- One of four legs that a toy quadcopter lands on; 400,000 a year.
- Measure from the craft's centre, r outward along the arm and z up from the floor.
- Arm end: flat underside at z 22.5, 7 wide, out to r 59.5.
- Motor pod: round, on a vertical axis at r 47.4; 10.6 across at z 18, widening upward by 2 degrees a side.
- A 1.4 x 6 mm screw with a 2.7 mm head comes from below at r 56.2. It needs about 3 mm of thread above z 23.6.
- The battery hangs down to z 6.5 and must stay off the floor.
- In a 1 m fall the craft brings 0.45 J. Stopped over 5 mm, each foot sees 23 N on average when all four share it.
- A single screw is available, yet the leg must not swivel.

A landing leg must not snap, so I mould it in tough PA6. At 400,000 a year a four-cavity tool makes sense.

The back follows two arcs, a tight 11 mm knee and then a 45 mm shin, and puts the foot at about r 66, well outside the arm end for a steady stance. The solid back is 2.6 mm thick round the knee, where bending is high, and thins to about 1.2 mm at the foot. A hollow 1.2 mm deep along the inner face saves material and leaves raised edges.

One screw cannot stop rotation, so the root is cut to hug the round pod, with 0.1 mm of play at the top. The screw head seats at z 20.8, which leaves 1.7 mm of leg under the arm and gives the thread 3.2 mm above z 23.6.

A straight landing bends the leg far less than 5 mm, so the drop test must show the real peak.

The model, in CadQuery:

```python
"""Leg."""

import math
import cadquery as cq

DRAFT = 1.0
PLAY = 0.1
MOTOR_SPACING = 67
MOTOR_R = MOTOR_SPACING / math.sqrt(2)  # sizes that end in _R are distances from the centre, along an arm
BELLY_Z = 18
ARM_Z = 22.5
CLEAR_D = 1.6
WELL_D = 2.9
LEG_SCREW_R = 56.2
POD_D = 10.6
POD_DRAFT = 2
GUARD_W = 134
LEG_W, FOOT_W, LEG_CROWN = 6.4, 5.6, 0.9
KNEE_T, FOOT_T, LEG_RIM, LEG_SECTIONS = 2.6, 1.1, 1.2, 10  # thickness at the knee and at the foot
LEG_KNEE, LEG_KNEE_ANGLE, LEG_SHIN, LEG_SHIN_ANGLE = 11, 65, 45, 23  # two arcs along the back: radius, angle
LEG_START_R, LEG_START_Z = 51.8, 22.3
LEG_PAD_R, LEG_SEAT_Z = 58.8, 20.8


def lean(height, angle=DRAFT):
    return height * math.tan(math.radians(angle))


def on_arc(centre, radius, angle):
    """The point of an arc at an angle from its top, towards the foot."""
    turn = math.radians(angle)
    return centre[0] + radius * math.sin(turn), centre[1] + radius * math.cos(turn)


def leg_spine():
    """The middle of a leg's back, from the pod to below the foot."""
    knee = (LEG_START_R, LEG_START_Z - LEG_KNEE)
    shin = on_arc(knee, LEG_KNEE - LEG_SHIN, LEG_KNEE_ANGLE)
    return (
        cq.Workplane("XZ")
        .moveTo(LEG_START_R, LEG_START_Z)
        .threePointArc(on_arc(knee, LEG_KNEE, LEG_KNEE_ANGLE / 2), on_arc(knee, LEG_KNEE, LEG_KNEE_ANGLE))
        .threePointArc(
            on_arc(shin, LEG_SHIN, LEG_KNEE_ANGLE + LEG_SHIN_ANGLE / 2),
            on_arc(shin, LEG_SHIN, LEG_KNEE_ANGLE + LEG_SHIN_ANGLE),
        )
        .wire()
        .val()
    )


def leg_thickness(share):
    """At a share of the way along the spine: even round the knee, then thinning to the foot."""
    return min(KNEE_T, FOOT_T + (KNEE_T - FOOT_T) * (1 - share) / 0.7)


def leg_bar(width, crown, rim, hollow=False):
    """A crowned bar along the spine: the leg's body under its back, or the hollow of its inner face."""
    spine = leg_spine()
    sections = []
    for share in (k / LEG_SECTIONS for k in range(LEG_SECTIONS + 1)):
        drop, depth = leg_thickness(share) if hollow else 0, leg_thickness(share) + rim
        plane = cq.Plane(origin=spine.positionAt(share), xDir=(0, 1, 0), normal=spine.tangentAt(share))
        sections.append(
            cq.Workplane(plane)
            .moveTo(-width / 2, -drop - crown)
            .threePointArc((0, -drop), (width / 2, -drop - crown))
            .lineTo(width / 2, -depth)
            .lineTo(-width / 2, -depth)
            .close()
            .val()
        )
    return cq.Workplane(obj=cq.Solid.makeLoft(sections))


def leg_front():
    """The leg seen from the end of its arm: it narrows to a round foot."""
    return (
        cq.Workplane("YZ", origin=(MOTOR_R, 0, 0))
        .moveTo(-FOOT_W / 2, FOOT_W / 2)
        .threePointArc((0, 0), (FOOT_W / 2, FOOT_W / 2))
        .lineTo(LEG_W / 2, ARM_Z)
        .lineTo(-LEG_W / 2, ARM_Z)
        .close()
        .extrude(GUARD_W / 4)
    )


def leg_back():
    """All under the leg's crowned back and the pad that lies on the stub, wider than the leg."""
    pad = (
        cq.Workplane("XZ")
        .polyline([
            (LEG_START_R, ARM_Z),
            (LEG_PAD_R, ARM_Z),
            (LEG_PAD_R + 0.2, ARM_Z - 4.6),
            (LEG_SCREW_R, ARM_Z - 2.6),
            (LEG_START_R, ARM_Z - 1.6),
        ])
        .close()
        .extrude(LEG_W / 2 + 0.5, both=True)
    )
    return leg_bar(LEG_W + 1, LEG_CROWN, LEG_RIM).union(pad)


back, front, hollow = leg_back(), leg_front(), leg_bar(FOOT_W - 0.4, LEG_RIM + PLAY, 2 * LEG_RIM, hollow=True)
# the root hugs the pod, so the leg cannot turn
pod = (
    cq.Workplane("XY", origin=(MOTOR_R, 0, 0))
    .circle(POD_D / 2 + lean(ARM_Z - BELLY_Z, POD_DRAFT) + PLAY)
    .extrude(ARM_Z)
)
leg = (
    back.intersect(front)
    .cut(hollow)
    .cut(pod)
    .copyWorkplane(cq.Workplane("YX", origin=(LEG_SCREW_R, 0, BELLY_Z - 2)))
    .cboreHole(CLEAR_D, WELL_D + 0.5, LEG_SEAT_Z - BELLY_Z + 2, ARM_Z)
)

result = leg
```
